A small cable chain arches over each vertical axis. Its fixed end needs a support from the axis's bracket.

Datum: the middle of the bracket's front face, level with its two side screws. The bracket is 32 mm wide and 12 mm thick. In its left side, at x = -16, are M3 threads 6 mm behind the front face and 4.5 mm above and below the datum. The chain's end, 30 mm wide, is centred at x = -54. It bears on a face that looks rearward, 55 mm behind the datum, with two screws 22 mm apart, side by side, 2 mm above the datum.

A second axis is the mirror image. The chain's height may differ by up to 5 mm between the two, and one part for both is welcome. The chain weighs 95 g and sees 65 m/s² sideways, so about 6 N. 50 a year.

Two faces at right angles, 6 N of load: that is a bent strip. I cut it by laser from 4 mm aluminium 5052, which takes a bend with a 4 mm inner radius without cracking, and fold it once. Milled from solid, it would be mostly chips.

One leg lies along the bracket's side and runs back 55 mm. The other turns outward to x = -70, just past the chain's edge. The strip is 24 mm high. At 4 mm thick it holds M3 threads for the chain directly, so no nuts have to be reached behind it.

The two bracket holes lie evenly about the datum, so the same piece turned over fits the mirrored axis. The chain's threads sit 2 mm above the datum, so that chain hangs 4 mm lower than the first, within the 5 mm allowed. The holes are drilled in a jig after cutting.

The part in CadQuery (millimetres):

```python
"""Chain stay."""

import cadquery as cq

CLEAR_D = {2: 2.2, 2.5: 2.9, 3: 3.4, 4: 4.5, 5: 5.5, 6: 6.6, 8: 9}
MGN9 = dict(name="MGN9C", w=9, h=6.5, pitch=20, sunk=3.5, block_w=20, block_l=29, high=10, under=2, screws=(15, 10), thread=3)
BRACKET_W = 32
BRACKET_T = 12
COLUMN_T = 8
Z_SLIDE_DEEP = 32
Z_SLIDE_REAR = -COLUMN_T - MGN9["high"]
Z_SLIDE_FRONT = Z_SLIDE_REAR - Z_SLIDE_DEEP
SIDE_SCREWS = 9
Z_CHAIN = dict(w=30, t=15, span=140, channel=(14, 9), screws=22, end=6)
Z_CHAIN_X = 54
Z_CHAIN_OFF = 2
TAB_T = 5
STAY_T = 4
STAY_H = 24
Z_CHAIN_REAR = Z_SLIDE_FRONT - TAB_T - Z_CHAIN["t"] + Z_CHAIN["span"]
STAY_Y = Z_CHAIN_REAR - Z_CHAIN["t"]


def pair(at, pitch):
    return [at - pitch / 2, at + pitch / 2]


def make_chain_stay():
    """Takes the Z chain's fixed end, from the head bracket's outer side; turned over for the right head."""
    t, x = STAY_T, -BRACKET_W / 2
    end = -Z_CHAIN_X - Z_CHAIN["w"] / 2 - 1

    # A strip bent with an inner radius of one thickness
    stay = (
        cq.Workplane("XY", origin=(0, 0, Z_CHAIN_OFF - STAY_H / 2))
        .polyline([(x, 0), (x, STAY_Y), (end, STAY_Y), (end, STAY_Y - t), (x - t, STAY_Y - t), (x - t, 0)])
        .close()
        .extrude(STAY_H)
    )
    stay = stay.edges(cq.selectors.NearestToPointSelector((x, STAY_Y, Z_CHAIN_OFF))).fillet(2 * t)
    stay = stay.edges(cq.selectors.NearestToPointSelector((x - t, STAY_Y - t, Z_CHAIN_OFF))).fillet(t)

    side_holes = (
        cq.Workplane("YZ", origin=(x, 0, 0))
        .pushPoints([(BRACKET_T / 2, z) for z in pair(0, SIDE_SCREWS)])
        .circle(CLEAR_D[3] / 2)
        .extrude(-t)
    )
    chain_holes = (
        cq.Workplane("XZ", origin=(0, STAY_Y, 0))
        .pushPoints([(hole_x, Z_CHAIN_OFF) for hole_x in pair(-Z_CHAIN_X, Z_CHAIN["screws"])])
        .circle(3 / 2)
        .extrude(t)
    )
    return stay.cut(side_holes).cut(chain_holes)


result = make_chain_stay()
```
